- We need one piece that joins a gear motor to a robot's pelvis wall and supports its shaft. The motor swings a balancing weight on the wall's far side.
- Datum: the gearhead's front face, z = 0, with z along the shaft.
- Gearhead: 42 mm across, pilot 24 mm and 2 mm high, four M4 threads on a 35 mm circle.
- Shaft: 15 mm across up to a shoulder at z = 14, where the swinging arm sits.
- Wall: 6 mm aluminium, 21 mm H7 bore, four countersunk M4 holes on the same circle. The arm has to clear it by about 1 mm.
- A composite bush, 15 x 17 x 10 mm, is to carry the weight close to the arm.
- Weight: 2.4 kg, centred at z = 55. Torque 22.5 N m peak, swinging ±35°.
- Cold, with snow spray from the front.

The shaft's shoulder settles the thickness. It lies at z = 14; 1 mm of clearance and the 6 mm wall leave 7 mm for a flange between gearhead and wall.

I turn the piece from 6061-T6, bored from both ends. The flange has the gearhead's 42 mm diameter, with a recess 24 mm across and 3 mm deep for its pilot. A spigot of 20.96 mm fills the wall's bore over its full 6 mm, so gearhead, bush and wall line up.

The bush's 17 mm seat runs from z = 3 to 13, as near the arm as the wall allows. The weight's centre is then 47 mm from the bush's middle: 24 N × 0.047 m = 1.1 N m at rest. About 2 mm of wall remains round the bush.

Four 4.5 mm holes let the wall's screws pass straight into the gearhead. At peak torque each position sees 22.5 / (4 × 0.0175) = 321 N.

The part in CadQuery (millimetres):

```python
"""Pendulum mount."""

import cadquery as cq

CLEARANCE = {2.5: 2.9, 3: 3.4, 4: 4.5, 5: 5.5, 6: 6.6}
PLAY = 0.04  # comes off a pilot or pin that slides into its bore
LEAD = 0.5  # lead-in chamfer
PLATE = 6

MOUNT_T = 13
PENDULUM_SPIGOT = 21
SWINGING = {  # planetary, 156 to 1
    "d": 42,
    "pilot": 24,
    "pcd": 35,
    "clock": 0,  # of its first screw
    "screw": 4,
}
BUSH_D = 17
BUSH_L = 10

r, spigot, flange = SWINGING["d"] / 2, (PENDULUM_SPIGOT - PLAY) / 2, MOUNT_T - PLATE

result = (
    cq.Workplane("XY")
    .circle(r)
    .extrude(flange)
    .faces(">Z")
    .edges()
    .chamfer(LEAD)
    .faces(">Z")
    .workplane()
    .circle(spigot)
    .extrude(PLATE)
    .faces(">Z")
    .workplane()
    .hole(BUSH_D)
    .faces("<Z")
    .workplane()
    .hole(SWINGING["pilot"], MOUNT_T - BUSH_L)
    .faces("<Z or >Z")
    .edges()
    .chamfer(LEAD)
    .copyWorkplane(cq.Workplane("XY"))
    .polarArray(SWINGING["pcd"] / 2, SWINGING["clock"], 360, 4)
    .circle(CLEARANCE[SWINGING["screw"]] / 2)
    .cutBlind(flange)
)
```
